- A motor on an exoskeleton's left knee ends in an aluminium cap that can approach 80 °C. This part keeps hands off it; its own surface should stay below 60 °C.
- Datum: motor axis and the cap's outer face (0, outward positive). Angles run counter-clockwise, seen from outside, from the line that points away from the knee.
- Cap: 75 mm across and 5.5 deep. From -4.3 to -5.5 it is cut back to 73.5 mm, and the edge over the cut-back is broken by 0.3 mm at 45 degrees. Below it stands a 76 mm collar whose air vents start at -10 and must stay open.
- Four motor screws, heads 5.7 mm across and 1.7 high, lie on a 25 mm circle, the first at 22 degrees. They must stay reachable.
- Motor leads leave through a 15 x 9 mm slot centred 25 mm from the axis, also at 22 degrees, its length square to that radius.
- It comes off by hand, without tools.
- Five a year.

Air insulates better than a thicker wall, so the guard is a thin cup that barely touches the cap. PA12 conducts heat poorly and bends enough to snap on. Powder printing forms the catches without a mould.

The wall is 1.5 mm. The cup leaves 3.5 mm of air over the cap's face and 2 mm round its side. With the cap at 80 °C in still air at 25 °C, and 0.028 W/mK for air, 0.25 W/mK for PA12 and 11 W/m²K off the outside, the face comes to about 48 °C and the skirt to about 55 °C. With 1 mm and 0.5 mm of air they would come to about 63 °C and 69 °C. More air over the face would bring the slot's edge against the leads, which bend over it.

Four 2 mm pins stand on the cap and hold the gap open. They warm the face over them by only about 5 °C, where the walls of tubes round the screws would bring it near 70 °C. Each pin stands 0.5 mm from a screw head, on alternate sides, so that the guard can't turn and drag on the leads.

The screw heads are as hot as the cap. In open 6.4 mm holes, with 1 mm of air under the face, they would lie only 0.8 mm down, where a pressed fingertip touches them. So the face covers them, with 1.8 mm of air between, and comes to about 56 °C there; with 2 mm of air over the cap it would pass 70 °C. Only 3 mm holes for the 2 mm key go through it.

Three barbs reach 0.5 mm under the cap's edge into its cut-back. With square tops on a closed skirt they would not let go by hand, as a pull does not spread a closed ring. So their tops slope at 45 degrees, from -4.5 at the tip, and bear on the cap's broken edge. Each sits on a tongue 10 mm wide and 1 mm thick, between two 1 mm slits that run up to the face. About 9 N frees each barb, and their sloped undersides spread the tongues as the guard is pushed on.

The barbs touch the cap, so they are only 2 mm wide. By a rough sum the skirt over them comes to about 59 °C, where barbs as wide as their tongues would bring it to nearly 70 °C. That is close to the limit, so the test must take in the skirt over them. The skirt ends level with the cap's lower edge, well short of the vents. The outside is 82 mm across with a 2 mm rounded edge, and a slot matches the leads. The surface temperature is still to be tested.

The model, in CadQuery:

```python
"""Cap guard left. Z points outward, and Z = 75 is the cap's outer face, the brief's 0; X points away from the knee."""

import math
import cadquery as cq

CAP_Z = (69.5, 75)
EDGE = 0.3  # chamfer of turned edges
CAP_D, CAP_REBATE = 75, (73.5, 1.2)  # the guard's barbs catch in the rebate
CAP_GUARD_D, CAP_GUARD_T, CAP_ROUND, CAP_AIR = 82, 1.5, 2, 3.5  # CAP_AIR: its gap over the hot cap
CAP_BARBS, CAP_BARB, CAP_TONGUE = 3, (0.5, 2), (10, 1, 1)  # each barb's catch and width, and its tongue's width, thickness and slits
CAP_PIN, CAP_KEY_HOLE = (2, 20), 3  # the pins' diameter and their degrees from the screws, and the hole for each screw's key
MOTOR_TURN, MOTOR_PCD, LEAD_HOLE_R, LEAD_HOLE = 22, 25, 25, (15, 9)


def polar(r, angle):
    return r * math.cos(math.radians(angle)), r * math.sin(math.radians(angle))


def around(r, count, first=0):
    return [polar(r, first + 360 * k / count) for k in range(count)]


def level(z):
    return cq.Workplane("XY", origin=(0, 0, z))


def sector(points, start, end):
    """The profile of (radius, z) points, turned about Z from one angle to the other."""
    return (
        cq.Workplane("XZ")
        .polyline(points)
        .close()
        .revolve(end - start, (0, 0, 0), (0, 1, 0))
        .rotate((0, 0, 0), (0, 0, 1), start)
    )


def ring(r0, r1, z0, z1):
    return [(r0, z0), (r1, z0), (r1, z1), (r0, z1)]


CAP_LEDGE = CAP_Z[0] + CAP_REBATE[1]
MOTOR_SPOTS = around(MOTOR_PCD / 2, 4, MOTOR_TURN)
PIN_SPOTS = around(MOTOR_PCD / 2, 2, MOTOR_TURN + CAP_PIN[1]) + around(MOTOR_PCD / 2, 2, MOTOR_TURN + 90 - CAP_PIN[1])  # beside the screws' heads, so that the guard can't turn


def make_cap_guard_left():
    """Snapped over the aluminium cap with air between them, so that no hand meets hot metal."""
    inside, under, (catch, width) = CAP_GUARD_D / 2 - CAP_GUARD_T, CAP_Z[1] + CAP_AIR, CAP_BARB
    top, tip, root = under + CAP_GUARD_T, CAP_D / 2 - catch, inside + 1
    crest = CAP_LEDGE + EDGE - catch  # from here the barb's top rises at 45 degrees, along the cap's broken edge
    barb = [(root, CAP_Z[0]), (root, crest + root - tip), (tip, crest), (tip + 0.7, CAP_Z[0])]
    span = math.degrees(width / inside)
    tongue, thick, slit = CAP_TONGUE
    edge, half = [math.degrees(size / 2 / inside) for size in (tongue + slit, slit)]  # from the tongue's middle to the middle of each slit, and half a slit
    thinning = ring(inside - 1, CAP_GUARD_D / 2 - thick, CAP_Z[0], under)
    slitting = ring(inside - 1, CAP_GUARD_D / 2 + 1, CAP_Z[0], under)

    guard = (
        level(CAP_Z[0])
        .circle(CAP_GUARD_D / 2)
        .extrude(top - CAP_Z[0])
        .faces(">Z")
        .edges()
        .fillet(CAP_ROUND)
        .cut(level(CAP_Z[0]).circle(inside).extrude(under - CAP_Z[0]))
    )
    for k in range(CAP_BARBS):
        middle = 360 * k / CAP_BARBS
        guard = guard.cut(sector(thinning, middle - edge, middle + edge))  # thins the tongue
        for side in (-1, 1):
            guard = guard.cut(sector(slitting, middle + side * edge - half, middle + side * edge + half))
        guard = guard.union(sector(barb, middle - span / 2, middle + span / 2))

    pins = level(CAP_Z[1]).pushPoints(PIN_SPOTS).circle(CAP_PIN[0] / 2).extrude(under - CAP_Z[1])
    key_holes = level(under).pushPoints(MOTOR_SPOTS).circle(CAP_KEY_HOLE / 2).extrude(top - under)
    lead_hole = (
        level(CAP_Z[1])
        .pushPoints([polar(LEAD_HOLE_R, MOTOR_TURN)])
        .slot2D(*LEAD_HOLE, MOTOR_TURN + 90)
        .extrude(top - CAP_Z[1])
    )
    return guard.union(pins).cut(key_holes).cut(lead_hole)


result = make_cap_guard_left()
```
